- Carries spring force along a head suspension in a disk drive: to the slider in use, to a parking ramp at rest.
- Positions run outward from the hole at the arm's end; heights from the arm's face, plus toward the disk.
- A flexure 0.05 mm thick is welded on top; its underside is at +0.305 mm. It does the bending, and this part must stay stiff.
- The flexure's loose tongue, which carries the slider centred at 9.0 mm, must always rest on a single point, about which the slider tilts.
- The ramp's plastic finger reaches from 11.8 to 13.8 mm, where its spine begins. The parked rest height is −0.16 mm.
- Force: at most 25 mN at either place. The ramp must not be scraped.
- Eight per drive, 8,000,000 a year.

Stiffness comes from thickness: at 0.1 mm this beam is eight times as stiff as the flexure for the same width. It is spring-hard 301, coined, trimmed and bent in a progressive die, then electropolished on its carrier strip to take off burrs. Tumbling would bend it: the tab yields at about 0.3 N.

It starts 4.4 mm wide at the weld and tapers to a 0.6 mm tab. The tab's neck is the weakest section: 25 mN on a 3.15 mm lever makes about 80 MPa.

For the tilting point I coin a dome 0.1 mm high. The beam steps back 0.07 mm there, so the dome stands 0.03 mm proud and the tongue always rests on it. The tab drops behind the arm's face, and a rounded ridge 0.12 mm high runs along it. Only that ridge slides on the ramp; the cut edges stay clear. The tab ends at 13.4 mm, 0.4 mm short of the spine.

The part in CadQuery (millimetres):

```python
"""Load beam. Carries the hinge's force to a domed dimple behind the slider, or to the lift tab, whose round trough keeps its edges off the ramp."""

from math import radians, sqrt, tan
import cadquery as cq

DISK_T = 1.27
DISK_PITCH = 3.8
SPACER_T = DISK_PITCH - DISK_T
ARM_T = 1.0
LEAF_T = 0.05
LEAF_R = 0.6
SLIDER = (0.85, 0.7, 0.23)
SLIDER_X = 9
LIFT = 0.18
LEAF_RISE = (SPACER_T - ARM_T) / 2 - LIFT - SLIDER[2] - LEAF_T
BEAM_T, BEAM_STEP, TAB_BACK = 0.1, 0.07, 0.28  # the tab lies so far behind the arm's face
PIP_R, PIP_H, TROUGH_R, TROUGH_H, TROUGH_X = 0.2, 0.1, 0.25, 0.12, (11.8, 13.05)
BEAM_PLAN = [(4.4, 2.2, 0.2), (7.6, 0.9, 1), (9.6, 0.8, 0.2), (9.9, 0.3, 0.1), (13.4, 0.3, 0.1)]
BEAM_JOGS = [(6.9, -BEAM_STEP, 10), (10.2, BEAM_STEP - LEAF_RISE - TAB_BACK, 30)]


def both_sides(half):
    """A whole outline from its +y half."""
    return [*[(p[0], -p[1], *p[2:]) for p in half], *reversed(half)]


def outline(points):
    """A polygon with round corners; the third number is that corner's own radius."""
    corners = [(x, y) for x, y, _ in points]
    plan = cq.Sketch().polygon([*corners, corners[0]])
    for x, y, r in points:
        if r:
            plan = plan.vertices(cq.selectors.NearestToPointSelector((x, y, 0))).fillet(r).reset()
    return plan


def jogged(start, jogs, end):
    """The line of a strip that steps from level to level."""
    points = [start]
    for x, rise, angle in jogs:
        points += [(x, points[-1][1]), (x + abs(rise) / tan(radians(angle)), points[-1][1] + rise)]
    return [*points, (end, points[-1][1])]


def bent_strip(start, jogs, end, thickness, radius, plan):
    """A strip that steps down at each jog, trimmed to the plan; start is on its middle line."""
    faces = []
    for h, radii in (
        (thickness / 2, (radius + thickness, radius)),
        (-thickness / 2, (radius, radius + thickness)),
    ):
        # the bends of each face lie on the bisectors of the middle line's corners
        bends = [(x + h * tan(radians(angle / 2)), rise, angle) for x, rise, angle in jogs]
        line = jogged((start[0], start[1] + h), bends, end)
        corner_radii = [0, *(radii * len(jogs)), 0]
        faces.append([(x, z, r) for (x, z), r in zip(line, corner_radii)])
    top, bottom = faces
    profile = outline([*bottom, *reversed(top)])
    strip = cq.Workplane("XZ").placeSketch(profile).extrude(5, both=True)
    return strip.intersect(cq.Workplane("XY").placeSketch(plan).extrude(5, both=True))


def crest(x0, x1, radius, height):
    """A round ridge from x0 to x1 that stands on z = 0; a dome if they are one."""
    d = radius * sqrt(0.5)
    ridge = cq.Workplane("XZ", origin=(0, 0, height - radius)).moveTo(x0 - radius, 0)
    if x1 > x0:
        ridge = (
            ridge.threePointArc((x0 - d, -d), (x0, -radius))
            .lineTo(x1, -radius)
            .threePointArc((x1 + d, -d), (x1 + radius, 0))
        )
    else:
        ridge = ridge.threePointArc((x0, -radius), (x0 + radius, 0))
    ridge = ridge.close().revolve(360, (0, 0, 0), (1, 0, 0))
    return ridge.intersect(cq.Workplane("XY").box(50, 50, 5, centered=(True, True, False)))


# the strip runs past both ends of the plan, which trims it
part = bent_strip(
    (BEAM_PLAN[0][0] - 1, LEAF_RISE - BEAM_T / 2),
    BEAM_JOGS,
    BEAM_PLAN[-1][0] + 1,
    BEAM_T,
    LEAF_R,
    outline(both_sides(BEAM_PLAN)),
)
for face, form in (
    (LEAF_RISE - BEAM_STEP, crest(SLIDER_X, SLIDER_X, PIP_R, PIP_H)),
    (-TAB_BACK, crest(*TROUGH_X, TROUGH_R, TROUGH_H)),
):
    part = part.union(form.translate((0, 0, face)))
    part = part.cut(form.translate((0, 0, face - BEAM_T)))

result = part
```
